Shelves in a small safe hang between two flat steel side walls, 380 mm apart and 400 mm high, and need supports that let the owner choose their height. Each shelf is 372 mm wide and has 1.5 mm side flanges with openings 19 mm wide and at least 3.5 mm high; it rests on four supports, two a side, 183 mm apart in depth, and reaches 48.5 mm past the front pair. The openings in one flange are closed below, so the back support there also holds the shelf down; those in the other are open below. A shelf carries 200 N, which may all come down on one corner. Design the support strip: four per safe, 4,000 a year.

Four strips with four supports each make 16,000 supports a year. Welding on pegs would take as many welds, so I lance the supports out of the strip itself on a turret press. The material is DC01 sheet, 2 mm thick, which fits the 4 mm between wall and shelf.

The strip is 50 mm wide and 322 mm long and is welded flat to the wall. Its tabs sit at a 70 mm pitch. Each is 16 mm wide, to enter a 19 mm opening, and stands 8 mm out of the strip. That still reaches past the flange when the shelf is pushed fully to the other side.

In that position the load hangs at most 5.5 mm from the tab's root. With the whole 200 N on a front corner, 48.5 mm ahead of the tab, the back tab holds the shelf down and the front one bears up to 200 x (183 + 48.5) / 183 = 253 N. The stress is 253 x 5.5 / (16 x 2² / 6) = 130 MPa, just below the 140 MPa or so at which the softest DC01 yields. Paint follows.

The part in CadQuery (millimetres):

```python
"""Shelf rail."""

import cadquery as cq

RAIL_W = 50
RAIL_L = 322
RAIL_T = 2
TAB_W, TAB_L, TAB_PITCH, TABS = 16, 9, 70, 4
TAB_YS = [TAB_PITCH * (i + 1) - RAIL_T / 2 for i in range(TABS)]

tab_points = [(0, y) for y in TAB_YS]

rail = cq.Workplane("XY").box(RAIL_W, RAIL_L, RAIL_T, centered=(True, False, False))
windows = (
    cq.Workplane("XY")
    .pushPoints(tab_points)
    .box(TAB_W, TAB_L, RAIL_T, centered=(True, False, False))
)
# the tab lanced from that window; square
tabs = (
    cq.Workplane("XY")
    .pushPoints(tab_points)
    .rect(TAB_W, RAIL_T)
    .extrude(TAB_L + RAIL_T / 2)
)

result = rail.cut(windows).union(tabs)
```
